Inside the tool's wrist, the ropes that work the jaws need small wheels to lead them past the joint. The rope is 0.61 mm, very flexible stainless; a run carries 69 N at rated grip, twice that briefly, and wraps a wheel by about 60° at most. Each wheel turns on a hardened 2 mm pin. Two sit side by side in a gap of 2.17 mm. A larger wheel of 6 mm diameter turns in the same plane, its axis 5.3 mm away. In one position the pin stands 1.45 mm off the tool's centre plane, with the wheels' outer faces up to 3.42 mm from the other centre plane, and everything has to stay within the 10 mm tool. It gets wet and is rinsed. There is no room for a ball bearing. 112 a year.

The larger wheel leaves 5.3 − 3 = 2.3 mm of radius, so I make the rim 4.4 mm and keep 0.1 mm between them. At the off-centre pin its outer corner then lies right at the tool's 5 mm radius, with nothing to spare.

Width comes from the gap: two wheels of 1.05 mm leave 0.07 mm for both to turn. The groove is 0.65 mm wide for the 0.61 mm rope, and the flanges are 0.2 mm thick, which is thin but only has to guide.

The root is 3.2 mm. That leaves 0.58 mm of wall over the 2.04 mm bore and bends the rope over 5 diameters, the tightest bend that I accept; these ropes will need regular changing.

It runs plain on its pin, hence phosphor bronze, which slides on hardened steel and doesn't mind water. Rated load is 2 × 69 × sin 30° = 69 N, or 33 MPa on the bore. It is turned from bar, complete in one clamping.

The model, in CadQuery:

```python
"""Wrist idler."""

import cadquery as cq

PIN_PLAY = 0.04
PIVOT_PIN = 2
SHEAVE_W = 1.05
SHEAVE_GROOVE = 0.65
WRIST_IDLER = (4.4, 3.2)


def sheave(bore, d, root, width, groove):
    wheel = cq.Workplane("XY").circle(d / 2).circle(bore / 2).extrude(width / 2, both=True)
    ring = cq.Workplane("XY").circle(d / 2 + 1).circle(root / 2).extrude(groove / 2, both=True)
    return wheel.cut(ring)


result = sheave(PIVOT_PIN + PIN_PLAY, *WRIST_IDLER, SHEAVE_W, SHEAVE_GROOVE)
```
